A racing quadcopter's 12 g camera tilts by hand between two plastic cheeks, and needs a bearing on each side that turns with it, 6,000 a year in all. Measured outward from the camera's middle, a steel plate fixed to the camera ends at 12.21 mm, the cheek runs from 12.4 to 14.8 mm with a reamed 4.0 mm hole, and the next wall is at 21 mm; an M2 × 8 cap screw with a 3.8 mm head, 2 mm high, passes through the bearing and the 1.21 mm plate into the camera's thread, which begins at 11 mm and is 5 mm deep. The screw must be fully tight while the camera still turns, in dust, and a 100 g crash puts 6 N on each side.

The screw has to clamp something longer than the cheek is thick, or it would lock the tilt. I make the body 2.75 mm long against 2.4 mm of cheek. With its inner end on the steel plate, the 6 mm flange stands 0.16 mm clear of the cheek.

The body is 3.97 mm across, which gives 0.03 mm of play in the reamed hole. A crash load of 6 N over 3.97 × 2.4 mm is 0.6 MPa, little for a plastic cheek. The flange is 0.8 mm thick, carries the screw head and keeps the bush from passing inward.

Brass C360 turns cleanly and slides well on plastic without oil, which would hold dust. Each bush is turned and drilled from bar and parted off behind the flange. The 2.2 mm bore clears the screw, which keeps 3.2 mm of thread in the camera, and a 0.3 mm chamfer leads the body in.

The model, in FreeCAD:

```python
"""Pivot bush. Its inner end lies at z = 0, 12.21 mm from the camera's middle, and z points outward."""

import FreeCAD as App
import Part
from FreeCAD import Vector

BUSH_L = 2.75
BUSH_FLANGE = 0.8
BUSH_D = 3.97


def turned(profile):
    """A solid of revolution about z from (radius, z) points."""
    points = [Vector(r, 0, z) for r, z in profile]
    face = Part.Face(Part.makePolygon(points + points[:1]))
    return face.revolve(Vector(0, 0, 0), Vector(0, 0, 1), 360)


def bush_profile():
    return [(1.1, 0), (BUSH_D / 2 - 0.3, 0), (BUSH_D / 2, 0.3), (BUSH_D / 2, BUSH_L), (3, BUSH_L), (3, BUSH_L + BUSH_FLANGE), (1.1, BUSH_L + BUSH_FLANGE)]


bush = turned(bush_profile())

result = bush
Part.show(result)
```
